Four of these hold the turning timing ring on a dive watch; we need 6,000 a year. Heights are from the case's top face, radii from the watch's axis.

- Case: a slot 5.56 wide with a flat floor at radius 18.8. The case's underside is at -5.2, and a round back of radius 17.5 continues below it.
- Ring: a flange of radius 18.7 with its top at 0.6, a neck of radius 18 above it, and a grip of radius 19.3 from 1.3 up. The ring must turn freely with about 0.1 mm of end play; it floats 0.05 above the case.
- Screw: M1.6, radial, at height -2.5. Its head is 2.6 across and 0.7 high and should lie flush within 0.05.

Prying at the ring lifts one bracket with 31 N, which the screw shouldn't have to carry. Stay within radius 21. Sea water and bare skin.

The lift has to go into the case itself, so the bracket is a C: a lip over the ring's flange and a hook under the case. I mill it from 316 bar for sea water. One open section lets the cutter reach everything from the inside; the piece is then turned over for the curved face and the screw hole.

The lip's underside is at 0.65, 0.05 above the flange. It reaches in to 18.1, clear of the neck, and is 0.55 thick, which leaves 0.1 under the grip, or nothing if the bracket sits 0.05 high and the ring is pressed down onto the case. With 31 N at its tip it sees 31 × 0.7/0.273 = 79 MPa. The 0.45 hook, loaded at its tip, sees 31 × 1.1/0.182 = 187 MPa, just under annealed 316's 205.

The body is 5.5 wide and curves at radius 20.4. A counterbore 2.7 across and 0.7 deep sinks the head and leaves 0.9 of steel under it. The curved face's top and bottom edges are rounded 0.7 for the skin. On the flank the bracket stands 0.4 proud of the case, whose radius is 20, and sharp edges there won't do on bare skin. So the edges along its two sides are rounded 0.2 too, and the rounding runs on along the outsides of the lip and the hook. The stresses above allow for it.

The part in CadQuery (millimetres):

```python
"""Bracket. In the case's coordinates, as if it sat at three o'clock."""

import cadquery as cq

BRACKET_W = 5.5
BRACKET_R = 20.4
BRACKET_EDGE = 0.7
BRACKET_SIDE_EDGE = 0.2
SLOT_X = 18.8
LIP_X, LIP_Z, LIP_T, HOOK_X, HOOK_Z, HOOK_T = 18.1, 0.65, 0.55, 17.7, -5.25, 0.45
SCREW_Z = -2.5
SCREW_X = 19.7
SCREW_CLEAR = 1.7
HEAD_SEAT_D = 2.7

top, bottom = LIP_Z + LIP_T, HOOK_Z - HOOK_T

side = (
    cq.Workplane("XZ")
    .polyline([
        (HOOK_X, bottom), (BRACKET_R + 1, bottom), (BRACKET_R + 1, top), (LIP_X, top), (LIP_X, LIP_Z),
        (SLOT_X, LIP_Z), (SLOT_X, HOOK_Z), (HOOK_X, HOOK_Z),
    ])
    .close()
    .extrude(BRACKET_W / 2, both=True)
)

bracket = (
    cq.Workplane("XY", origin=(0, 0, bottom))
    .circle(BRACKET_R)
    .extrude(top - bottom)
    .edges("%CIRCLE")
    .fillet(BRACKET_EDGE)
    .intersect(side)
    .copyWorkplane(cq.Workplane("YZ", origin=(BRACKET_R, 0, SCREW_Z)))
    .cboreHole(SCREW_CLEAR, HEAD_SEAT_D, BRACKET_R - SCREW_X, 3)
    .faces("<Y or >Y").edges("|Z").edges(">X")  # the rounding runs on along the lip and the hook
    .fillet(BRACKET_SIDE_EDGE)
)

result = bracket
```
